- Cools one 25 W switch chip on a server board.
- Chip: 37.5 mm square, top 3 mm above the board, with a 1 mm silicone pad on it.
- Board holes for sprung 3 mm push pins: 15 mm to the right (looking downstream) and 26.5 mm upstream of the chip's middle, and the same distances opposite.
- The pins need free space above them for a 6 mm spring and a finger.
- Air: 48 °C, about 2.5 m/s, along the board's length.
- The sink may be at most 45 K warmer than this air.
- Room: 54 mm across the flow, 70 mm along it, 55 mm above the pad.
- Four on every board, 8,000 a year.

With 55 mm of height there is no need for copper or very thin fins. An extrusion in 6063 aluminium, sawn to length, gives eight fins 1.6 mm thick with gaps of 4.2 mm, which a die can hold at this depth.

The base is 42 x 61 mm and 3 mm thick, so it covers the chip and reaches the pins. Fins stand to 40 mm above the base's underside. They are milled back to 45 mm long, which clears 8 mm at each end for springs and fingers.

Their area is 8 x 2 x 37 x 45 mm = 0.027 m². At an assumed 30 W/m²K the rise is 25/(30 x 0.027) = 31 K, under the 45 K allowed; this is to be measured. The fins run along the flow. Two 3.2 mm holes on a diagonal take the pins, whose springs press the sink evenly on the pad.

The part in FreeCAD (millimetres):

```python
"""Switch sink."""

import FreeCAD as App
import Part
from FreeCAD import Vector

SIDES = (-1, 1)
SINK_BASE = 3
SWITCH_SINK = dict(w=42, l=61, fins_l=45, h=40, fin=1.6, count=8, pin=(15, 26.5))


def sink_pins(sink):
    return [(s * sink["pin"][0], -s * sink["pin"][1]) for s in SIDES]


def fin_places(sink):
    return [(k / (sink["count"] - 1) - 0.5) * (sink["w"] - sink["fin"]) for k in range(sink["count"])]


sink = SWITCH_SINK

fins = [
    Part.makeBox(sink["fin"], sink["fins_l"], sink["h"], Vector(x - sink["fin"] / 2, -sink["fins_l"] / 2, 0))
    for x in fin_places(sink)
]

base = Part.makeBox(sink["w"], sink["l"], SINK_BASE, Vector(-sink["w"] / 2, -sink["l"] / 2, 0))
for x, y in sink_pins(sink):
    base = base.cut(Part.makeCylinder(3.2 / 2, SINK_BASE + 2, Vector(x, y, -1)))

result = base.multiFuse(fins).removeSplitter()
Part.show(result)
```
